Eight of these in each valve, 40,000 a year, keep acid fumes and splashes away from the ends of its steel bolts. Each closes a round hole 10 mm across and 2.5 mm deep in a rigid plastic housing, which ends in a step 0.3 mm wide; beyond the step the bolt hardware comes to within 0.2 mm of the hole's inner end, and the outer end must be flush because some of the holes face a mounting panel. It goes in by thumb, must stay put from 0 to 60 °C, and is prised out when the valve is serviced.

The plug has to seal by its own stretch and come out again, so it is soft TPE. It is injection moulded and parted at the barb, where the shape is widest.

It is 2.5 mm high, which fills the hole to its mouth and leaves the bolt hardware its 0.2 mm. The leading end is 9.4 mm across and widens over 1 mm to a 10.5 mm barb, so it starts easily and then presses on the wall with 0.25 mm on each side. Behind the barb the shank is 10.2 mm, a lighter press that closes the hole's mouth.

The inner side is hollowed by 1 mm, which leaves a face 1.5 mm thick and a wall of about the same, even enough for moulding.

CAD program (build123d, mm):

```python
"""Plug."""

from math import radians, tan
from build123d import *

DRAFT = 0.7
PLAY = 0.3
PLUG_D = 10
PLUG_H, PLUG_WALL, SHANK_D, BARB_D, BARB_FROM, BARB_TO = 2.5, 1.5, 10.2, 10.5, 1, 1.7
SLOPE = tan(radians(DRAFT))


def profile(*corners):
    """A sketch in the XZ plane through corners (x, z), or (x, z, radius) where one is rounded."""
    with BuildSketch(Plane.XZ) as sketch:
        Polygon(*[c[:2] for c in corners], align=None)
        for x, z, radius in (c for c in corners if len(c) == 3):
            fillet(sketch.vertices().sort_by_distance((x, z, 0))[0], radius)
    return sketch.sketch


def drafted(inner_d, outer_d, root, tip, rounded=0):
    """The section of a ring, or of a pin if inner_d is 0, that thins from root to tip by the draft."""
    lean, radius = SLOPE * abs(tip - root), [rounded] if rounded else []
    inside = (inner_d / 2 + lean, tip, *radius) if inner_d else (0, tip)
    return profile((inner_d / 2, root), (outer_d / 2, root), (outer_d / 2 - lean, tip, *radius), inside)


with BuildPart() as plug:
    revolve(profile((0, 0), (PLUG_D / 2 - PLAY, 0), (BARB_D / 2, BARB_FROM), (BARB_D / 2, BARB_TO),
                    (SHANK_D / 2, BARB_TO), (SHANK_D / 2, PLUG_H, PLAY), (0, PLUG_H)))
    revolve(drafted(0, PLUG_D - 2 * PLUG_WALL, 0, PLUG_H - PLUG_WALL, 0.5), mode=Mode.SUBTRACT)

result = plug.part
```
